- Carries a drain valve inside the wall of a clear case. Datum: the valve's axis, z up.
- Wall: 6 thick, with a window of 36 round the axis and four 4.5 holes on a 46 × 46 square. This part lies against its inner face.
- Valve: an 18 neck with M18 × 1 thread, behind it a pad 24 square with corners of radius 4. Its panel nut is 22 across flats and 4 high, and must fit inside the window. The valve leans 6.5° down to the back, so that it drains.
- The lever takes 1 N m and must not turn the valve.
- An acrylic shelf for two cords is to be attached to the inner face: 40 wide, from z = 29 to 35.
- Damp; three a year.

The lever's torque must not rest on the friction of the panel nut. The valve's square pad therefore sits in a pocket 24.2 square and 3 deep, turned by 6.5° so that it also sets the valve's fall. The remaining 3 mm are gripped between pad and nut, and the neck passes through an 18.5 hole.

The shelf settles the outside. Its upper corners lie √(35² + 20²) = 40.3 mm from the axis, so a disc of 84 just takes it whole.

Four 4.5 mm holes on the 46 square match the wall's. M4 screws go through both, with nuts inside; these end 2 mm below the shelf.

The disc is routed from 6 mm acrylic sheet, which keeps the view into the case and lets the shelf be cemented on.

The model, in OpenSCAD:

```openscad
// Valve disc, laid flat on the valve's axis: x runs to the back, y is up (the brief's z), and z runs from the inner face out to the wall.

$fn = 96;

WALL = 6;
VALVE_TILT = 6.5;
VALVE_NECK_HOLE = 18.5;
VALVE_DISC_D = 84;
VALVE_POCKET = 24.2;
VALVE_POCKET_R = 3.5;
VALVE_SUNK = 3;
DISC_SCREWS = [for (x = [-23, 23], y = [-23, 23]) [x, y]];
CLEAR_M4 = 4.5;

eps = 0.01;

module rounded_square(size, r) {
    offset(r = r)
        square(size - 2 * r, center = true);
}

module through_hole(d) {
    translate([0, 0, -eps])
        cylinder(d = d, h = WALL + 2 * eps);
}

module disc() {
    difference() {
        cylinder(d = VALVE_DISC_D, h = WALL, $fn = 192);

        translate([0, 0, -eps])
            linear_extrude(VALVE_SUNK + eps)
                rotate(-VALVE_TILT)
                    rounded_square(VALVE_POCKET, VALVE_POCKET_R);

        through_hole(VALVE_NECK_HOLE);

        for (p = DISC_SCREWS)
            translate(p)
                through_hole(CLEAR_M4);
    }
}

disc();
```
